- This part holds an inspection camera over a conveyor belt, about 2.1 m above the floor, and must keep it still.
- One end meets the flat side of a welded steel post: that face is the datum. The part's front is flush with the post's front, and the post's corners are rounded to 9.5 mm.
- Two slim braces come up from below and meet the underside 560 mm from the datum, 12 mm either side of the centre line. The part may reach 585 mm. A 3 mm steel cap is welded over its free end.
- A flat camera plate hangs on the vertical front face by two M4 screws, 70 mm apart on one level, centred 332 mm from the datum. Only the front is accessible.
- The camera's 5 mm cable comes out of the post's inside and must reach the camera protected.
- Camera, lens and plate weigh about 0.3 kg. Allow for a hand pulling with 100 N at mid-span.
- 20 a year, indoors.

A closed square tube answers both needs: it is stiff, and the cable runs inside it. The size is 50.8 mm square with a 4.8 mm wall, in mild steel S235, sawn to 575.8 mm so that the braces land just inside its end. With its cap it reaches 578.8 mm.

At the post, three walls stand on the flat. The front wall lies over the rounded corner, with a gap of 1.2 mm at its inside that widens to 9.5 mm at the front, and the weld fills that groove.

Under 100 N at mid-span of 560 mm the tube bends 100 × 560³ / (48 × 210,000 × 315,000) = 0.006 mm, so such a pull hardly moves it.

The wall also takes the screws. Two M4 threads go straight through the front wall, with nearly seven turns each, and no nuts are needed inside. A 14 mm hole in the same face, 259 mm from the post, lets the cable out beside the camera plate, with room for a rubber grommet.

The holes are drilled in a jig. The tube is painted after welding.

The model, in build123d:

```python
"""Camera beam. It stands on the datum, z = 0, with its front toward -x and its top toward +y.
BEAM_END, CENTRE and CABLE_HOLE_X are counted from the post's far side, which lies TUBE before the datum."""

from build123d import *

TUBE, WALL, TUBE_R = 76.2, 6.35, 9.5            # the post, a 3 in square tube
BEAM, BEAM_WALL, BEAM_R = 50.8, 4.8, 6
CAP = 3
TOP_Z = 2160
BEAM_END = 655
CENTRE = 408                                    # the middle of the camera plate
CABLE_HOLE_X = 335
BEAM_HOLE = 14
X = Vector(1, 0, 0)
CUT = Mode.SUBTRACT


def aim(at, towards):
    """A place at a point, with its z axis that way."""
    return Plane(origin=at, z_dir=towards).location


def rod(d, spots, towards, length, mode=Mode.ADD):
    with Locations(*[aim(s, towards) for s in spots]):
        Cylinder(d / 2, length, align=(Align.CENTER, Align.CENTER, Align.MIN), mode=mode)


def drill(d, spots, towards, depth):
    rod(d, spots, towards, depth, CUT)


def tube(length, w=TUBE, h=TUBE, wall=WALL, r=TUBE_R):
    with BuildSketch() as section:
        RectangleRounded(w, h, r)
        RectangleRounded(w - 2 * wall, h - 2 * wall, max(r - wall, 0.5), mode=CUT)
    extrude(section.sketch, length)


CAMERA_BOLTS = [(s * 35, TOP_Z - BEAM / 2) for s in (-1, 1)]

with BuildPart() as p:
    tube(BEAM_END - CAP - TUBE, BEAM, BEAM, BEAM_WALL, BEAM_R)
    drill(4, [(-BEAM / 2, 0, CENTRE + x - TUBE) for x, _ in CAMERA_BOLTS], X, BEAM_WALL)
    drill(BEAM_HOLE, [(-BEAM / 2, 0, CABLE_HOLE_X - TUBE)], X, BEAM_WALL)

result = p.part
```
